- Takes the screw's motion out of a greased gearbox to a position sensor behind it. Carries almost no load.
- Datum: gear axis, z from the gearbox's front face, negative to the rear, mm.
- Runs on a fixed 3 mm pin. A boss 6.5 across, its end at z -17, limits it forward.
- Driving wheel: 45 teeth, module 1, 20°, shift -0.3; 45 away, z -24.4 to -18.2, up to 147 rpm. Ratio 1:1.
- A motor pinion, 21 away, ends at z -16.
- Rear wall: z -30.7 to -33, with a round hole 9.6 across.
- Driven wheel behind the wall: 64 teeth, module 0.6, shift -0.35; 22.8 away, z -36.6 to -34.1.
- Next gear on the same pin starts at z -37.65.
- 50,000 a year.

Two gears and the shaft between them become one acetal moulding, since the load is negligible and the part has to pass through the wall anyway.

The front wheel has 45 teeth and is 3 mm wide, from z -20.5 to -23.5. That is inside the driving wheel's width and 4.5 mm behind the motor pinion. A 9 mm sleeve passes the wall with about 0.3 mm of clearance a side and ends in a 12-tooth pinion.

A short hub reaches forward to 0.1 mm from the boss and takes the end thrust. The gate would leave a mark on that running face, so it sits on the end of a rib beside the hub, 6 mm from the axis and clear of the boss.

The bore is over 20 mm long. It is moulded on a tapered pin for release, then drilled to 3.15 mm so that it runs true along its whole length.

CAD program (build123d, mm):

```python
"""Take-off gear."""

import functools
import math
from build123d import *

SEAM = -17
DRAFT_IN = 2.5
TAKE_OFF_WHEEL = (1, 45, 0.3)
SENSOR_PINION = (0.6, 12, 0.35)
BACKLASH = 0.06                         # off each gear's tooth
SENSOR_BORE = 3.15
SENSOR_STEP = 3.55
SENSOR_Z, SLEEVE_HOLE_D = -34.1, 9.6
tan = lambda degrees: math.tan(math.radians(degrees))


def polar(r, angle, about=(0, 0)):
    return about[0] + r * math.cos(math.radians(angle)), about[1] + r * math.sin(math.radians(angle))


def bearing_of(a, b):
    """The direction from a to b, in degrees."""
    return math.degrees(math.atan2(b[1] - a[1], b[0] - a[0]))


def pitch_r(gear, helix=0):
    return gear[0] * gear[1] / 2 / math.cos(math.radians(helix))


def tip_r(gear, helix=0):
    return pitch_r(gear, helix) + gear[0] * (1 + gear[2])


def polygon(points):
    """A face through (u, v) points; a third number rounds that corner."""
    with BuildSketch() as sketch:
        Polygon(*[p[:2] for p in points], align=None)
        for p in points:
            if len(p) > 2:
                fillet(sketch.vertices().sort_by_distance((*p[:2], 0))[0], p[2])
    return sketch.face()


def turned(profile, at=(0, 0), mode=Mode.ADD):
    """Revolves (radius, z) points about the upright axis through at."""
    return revolve(Pos(*at) * (Plane.XZ * polygon(profile)), Axis((*at, 0), (0, 0, 1)), mode=mode)


def drafted(plan, z0, z1, angle, mode=Mode.ADD):
    """Raises a plan from z0 to z1, up or down, narrowing by the draft angle."""
    solid = Solid.extrude(Pos(0, 0, z0) * plan, (0, 0, z1 - z0))
    sides = [f for f in solid.faces() if abs(f.normal_at().Z) < 0.5]
    add(solid.draft(sides, Plane((0, 0, z0), z_dir=(0, 0, z1 - z0)), angle), mode=mode)


def post(at, d, root, top, draft=DRAFT_IN, mode=Mode.ADD, blend=0):
    """A drafted round boss or core pin, d across at its top, blended into the face it stands on."""
    foot, sunk = d / 2 + abs(top - root) * tan(draft), root - math.copysign(0.3, top - root)
    skirt = [(foot, root, blend), (foot + blend + 0.1, root), (foot + blend + 0.1, sunk), (0, sunk)] if blend else [(foot, root), (0, root)]
    turned([(0, top), (d / 2, top), *skirt], at, mode)


def slot(a, b, width):
    """Round-ended, between two centres."""
    with BuildSketch() as sketch:
        with Locations(((a[0] + b[0]) / 2, (a[1] + b[1]) / 2)):
            SlotCenterToCenter(math.dist(a, b), width, rotation=bearing_of(a, b))
    return sketch.face()


def gear_outline(gear, helix=0):
    """Involute teeth of 20 degrees, laid out in arcs, with round roots; one tooth points along x."""
    module, teeth, shift = gear
    pitch, tip = pitch_r(gear, helix), tip_r(gear, helix)
    root, pressure = tip - 2.25 * module, math.atan(tan(20) / math.cos(math.radians(helix)))
    base, foot = pitch * math.cos(pressure), root + 0.25 * module
    involute = lambda a: math.tan(a) - a
    half = (math.pi / 2 + 2 * shift * tan(20)) / teeth - BACKLASH / (2 * pitch) + involute(pressure)
    flank = lambda r: math.degrees(half - involute(math.acos(min(base / r, 1))))
    stretches = [(foot, (foot + pitch) / 2, pitch), (pitch, (pitch + tip) / 2, tip)] if teeth < 20 else [(foot, (foot + tip) / 2, tip)]
    step, edges = 360 / teeth, []
    for a in (k * step for k in range(teeth)):
        edges += [
            *[Edge.make_three_point_arc(*[polar(r, a + side * flank(r)) for r in radii]) for side in (-1, 1) for radii in stretches],
            Edge.make_three_point_arc(polar(tip, a - flank(tip)), polar(tip, a), polar(tip, a + flank(tip))),
            Edge.make_three_point_arc(polar(foot, a + flank(foot)), polar(root, a + step / 2), polar(foot, a + step - flank(foot))),
        ]
    return Face(Wire(edges))


def prism(plan, z0, z1, mode=Mode.ADD):
    return extrude(Pos(0, 0, z0) * plan, abs(z1 - z0), dir=(0, 0, z1 - z0), mode=mode)


TAKE_OFF_FRONT, TAKE_OFF_BACK, TAKE_OFF_END = -20.5, -23.5, SENSOR_Z - SENSOR_STEP + 0.05
TAKE_OFF_HUB_END, TAKE_OFF_GATE, GATE_RIB = SEAM - 0.1, (6, 0), 2.4    # a rib on the hub carries the gate clear of the boss that the hub runs against


@functools.cache
def make_take_off_gear(bore_draft=0):
    """Meshes with the driving wheel, and reaches through the rear wall to the sensor gears."""
    with BuildPart() as gear:
        prism(gear_outline(TAKE_OFF_WHEEL), TAKE_OFF_BACK, TAKE_OFF_FRONT)
        post((0, 0), 7, TAKE_OFF_FRONT, TAKE_OFF_HUB_END, 1)
        drafted(slot((0, 0), TAKE_OFF_GATE, GATE_RIB), TAKE_OFF_FRONT, TAKE_OFF_HUB_END, 1)
        post((0, 0), SLEEVE_HOLE_D - 0.6, TAKE_OFF_BACK, SENSOR_Z + 0.6, 0.6)
        prism(gear_outline(SENSOR_PINION), SENSOR_Z + 0.6, TAKE_OFF_END)
        post((0, 0), SENSOR_BORE - 2 * (SEAM - TAKE_OFF_END + 5) * tan(bore_draft), TAKE_OFF_END, SEAM, bore_draft, Mode.SUBTRACT)
    return gear.part


result = make_take_off_gear()
```
